Each folding table of a hand mangle rests on two of these struts. The datum is the stud on the frame around which the strut swings.

- The stud is 10 mm thick. Struts of the front and rear tables share it side by side, at a 5.5 mm pitch.
- The other end turns on a 6 mm rivet under the table. With the table up, the rivet is 388 mm out and 121 mm up, and the table is level, its underside 18 mm above the rivet.
- Someone leaning on a corner of the table pushes up to 1.17 kN along the strut.
- To fold, the strut swings down 88 degrees and the table tips about the rivet. The strut must stop it when its underside stands at 33.5 degrees to the line between the pivots, and let it rest there.
- 1,600 a year, damp room.

The pivots are 406 mm apart, and two struts at a 5.5 mm pitch leave room for 5 mm plate. Buckling decides the width: at 22 x 5 mm a pinned strut of this length holds π² x 206,000 x 229 / 406² = 2.8 kN, 2.4 times the worst push. Mild steel is enough, because stiffness counts here and not strength.

Flat and with only two holes, it is laser cut and painted. The holes are 10.5 and 6.5 mm, half a millimetre over stud and rivet, so that paint and small errors do not bind the fold.

The stop costs no extra piece. The plate runs on past the rivet as a tail, cut off at 33.5 degrees and 18 mm from the rivet's axis. The tipped table lies flat on this bevel instead of on a corner. With the table up, the tail clears its underside by nearly 3 mm.

The part in CadQuery (millimetres):

```python
"""Stay."""

from math import asin, atan2, cos, hypot, sin
import cadquery as cq

LEDGE_Z = 756
STAY_Z = 617
PIVOT_Y, PIVOT_Z, RIVET_D = 388, 738, 6
STAY_W = 22
STAY_T = 5
STAY_TAIL = 16
STAY_PLAY = 0.5
STAY_PIN = 10
BEVEL_L, BEVEL_R = 26, 3  # the folded table leans flat on this bevel of the stay's tail
STAY_L = hypot(PIVOT_Y, PIVOT_Z - STAY_Z)
BRACKET_R = 10


def outline(corners):
    """A face from corners (x, y, radius)."""
    points = [c[:2] for c in corners]
    s = cq.Sketch().polygon(points + points[:1])
    for x, y, r in corners:
        if r:
            s = s.reset().vertices(cq.selectors.NearestToPointSelector((x, y, 0))).fillet(r)
    return s.reset()


EAR_H = LEDGE_Z - PIVOT_Z
BEVEL = asin(EAR_H / hypot(STAY_TAIL, STAY_W / 2)) - atan2(STAY_W / 2, STAY_TAIL)
STAY_PLATE = [(-STAY_W / 2 - 1, -STAY_W / 2, STAY_W / 2 - 1), (STAY_L + BRACKET_R, -STAY_W / 2, 6),
              (STAY_L + STAY_TAIL + BEVEL_L * cos(BEVEL), STAY_W / 2 - BEVEL_L * sin(BEVEL), BEVEL_R), (STAY_L + STAY_TAIL, STAY_W / 2, 0),
              (-STAY_W / 2 - 1, STAY_W / 2, STAY_W / 2 - 1)]
STAY_HOLES = [(0, STAY_PIN + STAY_PLAY), (STAY_L, RIVET_D + STAY_PLAY)]

result = cq.Workplane("XY", origin=(0, 0, -STAY_T / 2)).placeSketch(outline(STAY_PLATE)).extrude(STAY_T)
for x, d in STAY_HOLES:
    result = result.faces(">Z").workplane(origin=(x, 0, 0)).hole(d)
```
